A 6 m dinosaur figure stands outdoors on three-toed feet, and four of its toes share this one form, so 120 are needed a year. Each carries a claw with a round base of 78 mm at its front, about 65 mm above the toe's underside, and its root is buried in the soft skin of the foot, some 375 mm behind the claw and 360 above it. It carries no weight, since a steel leg inside the foot does that, but it is seen from close by and stands in the rain.

As the toe only has to look right and shed water, it is self-skinning foam, poured in a mould in its colour. One mould serves all four places, and 120 pours a year soon pay for it.

The body follows a curved line from the root down to the tip. It swells from 68 mm across at the root to 154 just behind the tip, then rounds off to a flat about 76 mm wide, where the claw is glued. A solid section of that size would waste foam and cure unevenly. A pocket 50 mm wide is therefore open underneath and reaches 10 mm above the centre line. At the thickest place it leaves sides of about 52 mm and a roof of about 66. Raised plates cross the top at a pitch of 39 mm and fade out down the sides, like the scutes on a bird's foot.

The part in CadQuery (millimetres):

```python
"""Short toe. The origin is the front end of its centre line, about 31 mm behind the flat for the claw; y runs back toward the root, and z up."""

import math
import cadquery as cq

SHORT_TOE = [(345, 355, 34, 34), (255, 212, 57, 58), (155, 88, 68, 68), (60, 15, 77, 76), (0, 0, 66, 64)]
TOE_POCKET = 50  # each toe is open underneath
SCUTE_PITCH, SCUTE_DEPTH = 39, 5  # plates across the top of each toe


def blend(rows, s):
    """The row at s, on curves that pass through the given rows and never overshoot them."""
    k = min(max(sum(r[0] <= s for r in rows) - 1, 0), len(rows) - 2)

    def rate(i):
        i = min(max(i, 0), len(rows) - 2)
        a, b = rows[i], rows[i + 1]
        return [(v - u) / (b[0] - a[0]) for u, v in zip(a, b)]

    def slope(i):
        return [2 * p * q / (p + q) if p * q > 0 else 0 for p, q in zip(rate(i - 1), rate(i))]

    h = rows[k + 1][0] - rows[k][0]
    t = (s - rows[k][0]) / h
    return [(1 + 2 * t) * (1 - t) ** 2 * a + t * (1 - t) ** 2 * h * p + t * t * (3 - 2 * t) * b + t * t * (t - 1) * h * q
            for a, b, p, q in zip(rows[k], rows[k + 1], slope(k), slope(k + 1))]


def limb_frames(rows, step, nose, depth):
    """Middle, way ahead, half width and half height at even steps along a bent line, and at the angles of its rounded nose."""
    run = [0]
    for a, b in zip(rows, rows[1:]):
        run.append(run[-1] + math.dist(a[:2], b[:2]))
    sizes = [(s, *r[2:]) for s, r in zip(run, rows)]
    line = cq.Edge.makeSpline([cq.Vector(0, *r[:2]) for r in rows])
    count, frames = round(run[-1] / step), []
    for t, a in [(k / count, 0) for k in range(count + 1)] + [(1, math.radians(a)) for a in nose]:
        _, wide, high = blend(sizes, t * run[-1])
        middle, way = line.positionAt(t), line.tangentAt(t)
        frames.append((middle + way * (depth * high * math.sin(a)), way, wide * math.cos(a), high * math.cos(a)))
    return frames


def limb_rings(rows, step, count, scutes=0, nose=(20, 38, 55), depth=0.6):
    rings = []
    for i, (middle, way, wide, high) in enumerate(limb_frames(rows, step, nose, depth)):
        up, plate = way.cross(cq.Vector(1, 0, 0)), scutes * (-0.5, 0.2, 0.5)[i % 3] * (high > 40)
        turns = [math.tau * k / count for k in range(count)]
        rings.append([
            middle + (cq.Vector(wide * math.sin(a), 0, 0) - up * (high * math.cos(a))) * (1 + plate / high * math.sin(a / 2) ** 4)
            for a in turns
        ])
    return rings


def polygon_face(points):
    return cq.Face.makeFromWires(cq.Wire.makePolygon(points, close=True))


def skinned(rings):
    """A solid through rings of points, of which each gives every other one, turn about."""
    count, last = len(rings[0]), len(rings) - 1
    faces = [polygon_face(rings[i][i % 2::2]) for i in (0, last)]
    for i, ring in enumerate(rings):
        for j in range(i % 2, count, 2):
            for near in (i - 1, i + 1):
                if 0 <= near <= last:
                    faces.append(polygon_face([rings[near][(j + 1) % count], ring[(j + 2) % count], ring[j]]))
    return cq.Solid.makeSolid(cq.Shell.makeShell(faces))


def toe_pocket(rows):
    line = [(rows[1][0], -150), *((y, z + 10) for y, z, *_ in rows[1:]), (rows[-1][0], -150)]
    return cq.Workplane("YZ", origin=(-TOE_POCKET / 2, 0, 0)).polyline(line).close().extrude(TOE_POCKET)


rows = SHORT_TOE

result = cq.Workplane(obj=skinned(limb_rings(rows, SCUTE_PITCH / 3, 48, SCUTE_DEPTH))).cut(toe_pocket(rows), clean=False)
```
